- Upper stop of an air-opened valve: it ends the 2.5 mm stroke by meeting the roof of the lid.
- It sits on a hardened steel spring guide, a tube of 16 mm outside and 9 mm bore. The guide's top face is z = 0; its edges are broken by 0.2 mm.
- Lid roof, 7075 aluminium: z = 6 with the valve shut. The flat part is 16 mm across, with a 1 mm radius round it.
- Disc springs of 16.3 mm bore are dropped over pin and guide afterwards.
- In the guide, the head of an M5 screw lies at z = -11. The pin must come out from above to reach it.
- At 12 bar the piston pushes with 4.75 kN and the springs take 1.8 kN, so 2.95 kN falls on the stop.
- If the stop gives by 0.2 mm, the piston lands on the lid instead.
- Vented air, no tritium, up to 120 °C, 10,000 strokes.
- Make 300 a year.

Without a softer piece between them, the hardened guide would strike the aluminium roof at every stroke. Acetal cushions that blow, and it is allowed here because the spring room is shut off from the tritium.

The head is 3.5 mm thick, which leaves exactly the 2.5 mm stroke below the roof. Its diameter of 15.8 mm keeps it on the roof's flat and lets the discs pass over it. On the guide it rests on a ring from 9.4 to 15.6 mm: 2950 N/122 mm² = 24 MPa. That is a lot for acetal at 120 °C, so creep is to be tested. The piston's landing on the lid is the reserve.

The shank is 6 mm long and 9.1 mm thick, a 0.1 mm press in the guide, with a chamfer to start it. An M4 thread runs right through. A screw driven down it meets the M5 screw's head and jacks the pin out.

At this number a mould doesn't pay, so the pin is turned from rod.

The part in CadQuery (millimetres):

```python
"""Stop pin."""

import cadquery as cq

EDGE = 0.3  # broken edges
GUIDE_BORE = 9
STOP_D, STOP_HEAD, STOP_SHANK, STOP_PRESS, STOP_THREAD = 15.8, 3.5, 6, 0.1, 4  # an M4 screw jacks it out of the guide


result = (
    cq.Workplane("XY")
    .circle(STOP_D / 2)
    .extrude(STOP_HEAD)
    .faces(">Z")
    .edges()
    .chamfer(EDGE)
    .faces("<Z")
    .workplane()
    .circle((GUIDE_BORE + STOP_PRESS) / 2)
    .extrude(STOP_SHANK)
    .faces("<Z")
    .edges()
    .chamfer(0.5)
    .faces("<Z")
    .workplane()
    .hole(STOP_THREAD)
)
```
